A motor shaft needs its gear. From the shaft's shoulder outward, the seat is 18.02 mm for 16 mm, then a 17.99 mm pilot; a circlip bears at 22 mm. A 6 × 6 × 18 key, 2.5 mm proud, is centred at 11 mm. The mating wheel has 49 teeth, module 1.75, 15° left-hand, lies 64.3 mm away and covers 1 to 21 mm. The motor is pushed into its gearbox with this gear mounted, through a 60 mm opening. Speed 4100 rpm, torque 5.4 Nm with peaks of 30 Nm, oil splash, people working nearby. Hardened flanks can't be ground in our shop. Yearly need: 2,000.

The wheel and the distance leave 22 teeth, right-hand. The tips measure 43.4 mm and pass the 60 mm opening.

At 30 Nm the tooth force is 30 / 0.0199 = 1.5 kN. Over 20 mm of shared face, with a form factor of 0.33, the root sees about 130 MPa. Strength is no worry; wear and noise at 8.6 m/s are. So it is 16MnCr5, hobbed, case hardened and lapped with its wheel.

The face is 22 mm, which fills the space between shoulder and circlip and overlaps the wheel at both ends. The 18 mm bore is ground: it slides over the pilot, finds the key, and only then grips the press seat. The keyway is 2.8 mm deep and leaves over 5 mm of steel below the tooth roots. Chamfers of 0.5 mm at both ends of the bore lead it on.

CAD program (CadQuery, mm):

```python
"""Input pinion. Its end at the circlip is on z = 0, and its end at the shaft's shoulder on z = 22."""

from math import acos, atan, cos, degrees, pi, radians, sin, tan
import cadquery as cq

LEAD = 0.5  # lead-in chamfer
FIRST_KEY = (6, 6, 18, 3.5, 2.8)
STUB_D = 18
PRESSURE_ANGLE, BACKLASH = 20, 0.1  # the hardened helical flanks are lapped instead of ground
FIRST_MODULE = 1.75
FIRST_HELIX = 15
INPUT_TEETH = 22
INPUT_FACE = 22


def bore_leads(bore, z0, z1, lead=LEAD):
    r = bore / 2
    section = [(0, z0), (r + lead, z0), (r, z0 + lead), (r, z1 - lead), (r + lead, z1), (0, z1)]
    return cq.Workplane("XZ").polyline(section).close().revolve(360, (0, 0, 0), (0, 1, 0))


def keyway(key, d, length):
    return cq.Workplane("XY").box(d / 2 + key[4], key[0], length, centered=(False, True, False))


def involute(angle):
    return tan(angle) - angle


def pitch_d(module, teeth, helix):
    return module * teeth / cos(radians(helix))


def twist(module, teeth, helix, length):
    return degrees(2 * length * tan(radians(helix)) / pitch_d(module, teeth, helix))


def helical_teeth(module, teeth, helix, face):
    """A helical gear from z = 0 to face, with a tooth on +X at z = 0; a positive helix is right-handed."""
    pitch = pitch_d(module, teeth, helix) / 2
    alpha = atan(tan(radians(PRESSURE_ANGLE)) / cos(radians(helix)))
    base, root, tip = pitch * cos(alpha), pitch - 1.25 * module, pitch + module
    start = max(base, root)
    half = lambda r: pi / 2 / teeth - BACKLASH / 2 / pitch + involute(alpha) - involute(acos(min(base / r, 1)))
    polar = lambda r, a: (r * cos(a), r * sin(a))
    radii = [root] * (root < base) + [start + (tip - start) * k / 4 for k in range(5)]
    outline = cq.Workplane("XY").moveTo(*polar(root, -half(root)))
    for k in range(teeth):
        a = 2 * pi * k / teeth
        outline = (
            outline.spline([polar(r, a - half(r)) for r in radii[1:]], includeCurrent=True)
            .threePointArc(polar(tip, a), polar(tip, a + half(tip)))
            .spline([polar(r, a + half(r)) for r in radii[-2::-1]], includeCurrent=True)
            .threePointArc(polar(root, a + pi / teeth), polar(root, a + 2 * pi / teeth - half(root)))
        )
    return outline.close().twistExtrude(face, twist(module, teeth, helix, face))


result = (
    helical_teeth(FIRST_MODULE, INPUT_TEETH, FIRST_HELIX, INPUT_FACE)
    .cut(bore_leads(STUB_D, 0, INPUT_FACE))
    .cut(keyway(FIRST_KEY, STUB_D, INPUT_FACE))
)
```
